- Upright side wall of a mobile robot's welded base, one each side, 100 a year. It ties the cross walls, caster shelves and top frame together, and carries the outer covers.
- Datum: drive axle's middle for y (front negative), floor for z.
- Cross walls, 6 thick: y = ±112 to ±118. Caster shelves: z = 150 to 158, each bringing up to 1.1 kN. Top frame: z = 374 to 382.
- Scanner slot: z = 187 to 215, to stay open from the front back to y = -133. Its 4 mm walls lie just above and below.
- Wheel, 200 diameter, axis at z = 100: must come out sideways.
- Stop button's cup, with flange: y = -232 to -133, z = 244 to 334.
- Cover screws, M6, at (y, z): (±174 and ±214, 76 and 364), (-238, 170), (-238, 238).
- Covers are flat from y = -335 to 305, and span z = 58 to 382.
- Indoor, dry.

The wall mainly has to locate other plates and leave large openings, so it is a flat laser-cut S235 plate, 4 mm thick. That thickness suits M6 rivet nuts, and a flat plate serves both sides.

Slots for 30 mm tabs, with 0.2 mm play all round, locate cross walls and caster shelves for welding. The scanner slot's walls lie flush with its edges, so their tabs sit in notches that are open to the slot. These don't keep the walls from moving into the slot: a 28 mm spacer must stand between them until they are tacked. Two tabs on the upper edge enter the top frame.

The wheel arch is 212 mm wide, so the 200 mm wheel passes with 6 mm each side. The scanner slot is cut in from the front edge to y = -133, with 12 mm radii at its end. The button's opening clears the cup's flange by 1 mm. There is a further window behind the arch.

The ten 9 mm holes for the rivet nuts are drilled after welding, in one jig with those of nose and tail. Weld distortion therefore doesn't shift the covers. The plate is powder coated with the base.

The part in OpenSCAD (millimetres):

```openscad
// Side frame.

$fn = 128;

SKIN_Z = [58, 382];
SLOT_Z = [187, 215];
SLOT_END = -133;
EDGE_SCREW_Z = [76, 364];
BROW_SIDE_SCREWS = [[-214, EDGE_SCREW_Z[1]], [-238, 238]];
SKIRT_SIDE_SCREWS = [[-214, EDGE_SCREW_Z[0]], [-238, 170]];
TAIL_SIDE_SCREWS = [for (z = EDGE_SCREW_Z) [214, z]];
PANEL_SCREWS = [for (y = [-174, 174], z = EDGE_SCREW_Z) [y, z]];
BUTTON_AT = [-178, 289];
CUP_Y = [-222, -143];
CUP_H = 70;
CUP_FLANGE = 10;
THICK_T = 8;
FRAME_T = 4;
SLOT_TRAY_T = 4;
RIVET_NUT_D = 9;
FRAME_HALF = 262;
FRAME_TOP = SKIN_Z[1] - THICK_T;
BULKHEAD_Y = [112, 118];
TENON = 30;
TENON_PLAY = 0.2;  // tabs and slots locate the plates for welding
TENON_Y = 190;
TENON_Z = [110, 300];
CASTER_Z = 150;
UPPER_TRAY_TOP = SLOT_Z[1] + SLOT_TRAY_T;
CASTER_PLATE_TOP = CASTER_Z + THICK_T;
eps = 0.01;

function unit(v) = v / norm(v);

// Points of a right-angled corner p between its neighbours a and b, rounded by r.
function corner(a, p, b, r) =
    let (u = unit(a - p), v = unit(b - p), steps = $fn / 4)
    r == 0 ? [p] : [for (i = [0:steps])
        let (t = 90 * i / steps)
        p + r * (u * (1 - sin(t)) + v * (1 - cos(t)))];

// An outline through right-angled corners [u, v] or [u, v, radius].
module outline(corners) {
    n = len(corners);
    xy = [for (c = corners) [c[0], c[1]]];
    polygon([for (i = [0:n - 1])
        each corner(xy[(i + n - 1) % n], xy[i], xy[(i + 1) % n],
                    len(corners[i]) == 3 ? corners[i][2] : 0)]);
}

function rect(u0, u1, v0, v1, radius = 0) =
    [[u0, v0, radius], [u1, v0, radius], [u1, v1, radius], [u0, v1, radius]];

module holes(d, centres) {
    for (at = centres) translate(at) circle(d = d);
}

module cup_mouth(grow = 0) {
    z = BUTTON_AT[1];
    half = CUP_H / 2 + grow;
    outline([[CUP_Y[0] - grow, z - half, 4 + grow],
             [CUP_Y[1] + grow, z - half, half - 3],
             [CUP_Y[1] + grow, z + half, half - 3],
             [CUP_Y[0] - grow, z + half, 4 + grow]]);
}

SIDE_SKIN_SCREWS = concat(BROW_SIDE_SCREWS, SKIRT_SIDE_SCREWS, TAIL_SIDE_SCREWS, PANEL_SCREWS);

// Tabs on a plate. Each lies across one of the spans, and along u (or v) at one of the centres. With play, they are slots.
module tenons(spans, centres, along_u = true, play = 0) {
    for (span = spans, centre = centres) {
        long = [centre - TENON / 2 - play, centre + TENON / 2 + play];
        short = [min(span) - play, max(span) + play];
        outline(along_u ? rect(long[0], long[1], short[0], short[1])
                        : rect(short[0], short[1], long[0], long[1]));
    }
}

function either(span) = [span, -span];

CASTER_PLATE_Z = [CASTER_Z, CASTER_PLATE_TOP];
SLOT_TRAY_Z = [[SLOT_Z[0] - SLOT_TRAY_T, SLOT_Z[0]], [SLOT_Z[1], UPPER_TRAY_TOP]];

module plate() {
    low = SKIN_Z[0] + 2;
    difference() {
        union() {
            outline([[-FRAME_HALF, low, 6], [-106, low, 4], [-106, 325, 40],
                     [106, 325, 40], [106, low, 4], [FRAME_HALF, low, 6],
                     [FRAME_HALF, FRAME_TOP], [-FRAME_HALF, FRAME_TOP],
                     [-FRAME_HALF, SLOT_Z[1]], [SLOT_END, SLOT_Z[1], 12],
                     [SLOT_END, SLOT_Z[0], 12], [-FRAME_HALF, SLOT_Z[0]]]);
            tenons([[FRAME_TOP - eps, SKIN_Z[1] - 1]], [-TENON_Y, TENON_Y]);
        }
        cup_mouth(CUP_FLANGE + 1);
        outline(rect(140, 236, 180, 335, 20));
        tenons(either(BULKHEAD_Y), TENON_Z, along_u = false, play = TENON_PLAY);
        tenons([CASTER_PLATE_Z], [-TENON_Y, TENON_Y], play = TENON_PLAY);
        tenons(SLOT_TRAY_Z, [-TENON_Y], play = TENON_PLAY);
        holes(RIVET_NUT_D, SIDE_SKIN_SCREWS);  // drilled after welding, in one jig with those of nose and tail
    }
}

rotate([90, 0, 90]) linear_extrude(FRAME_T) plate();
```
